In the upper guide of a climbing machine, this axle carries two plastic rollers side by side, each bored 12.2 mm and centred 29 mm from the axle's middle. It lies in 12.3 mm holes in two steel cheeks, 3 mm thick and 98 mm apart inside. Only 1.9 mm is free between the rollers, and the axle is pushed in from one side after they are in place. A pull on a handle presses one roller with up to 1,350 N; the rollers turn back and forth with every step, greased. The axle must not wander out. Two go into each machine, 60,000 a year in all.

The bores call for a 12 mm axle, which is a stock size of bright C45 bar. It is cut, grooved, chamfered 1 mm at both ends so that it enters the rollers easily, and zinc plated.

To keep it in place I use the gap between the rollers: one groove in the middle, 9 mm in diameter and 1.2 mm wide, for a standard E-clip 1.1 mm thick. The rollers on either side hold the clip, so one clip stops the axle both ways and nothing is needed outside the cheeks.

The groove is the weak section. The load acts 20 mm from one cheek, so the moment in the middle is 1,350 x 20 / 98 x 49 = 13.5 Nm. On 71.6 mm³ this gives 188 MPa, which C45 bears. Under the roller the full 12 mm has 127 MPa.

At 108 mm long, it stands 2 mm out of each cheek.

CAD program (OpenSCAD, mm):

```openscad
// Guide pin.

$fn = 96;

guide_clip = [9, 18.5, 1.1];
clip_play = 0.1;
guide_pin_d = 12;
guide_pin_len = 108;
chamfer = 1;
grooves = [0];

module bar(d, length) {
    cylinder(h = length - 2 * chamfer, d = d, center = true);
    for (side = [0, 1])
        mirror([0, 0, side])
            translate([0, 0, length / 2 - chamfer])
                cylinder(h = chamfer, r1 = d / 2, r2 = d / 2 - chamfer);
}

module groove(d, clip) {
    difference() {
        cylinder(h = clip[2] + clip_play, r = d, center = true);
        cylinder(h = clip[2] + clip_play + 1, d = clip[0], center = true);
    }
}

difference() {
    bar(guide_pin_d, guide_pin_len);
    for (z = grooves)
        translate([0, 0, z])
            groove(guide_pin_d, guide_clip);
}
```
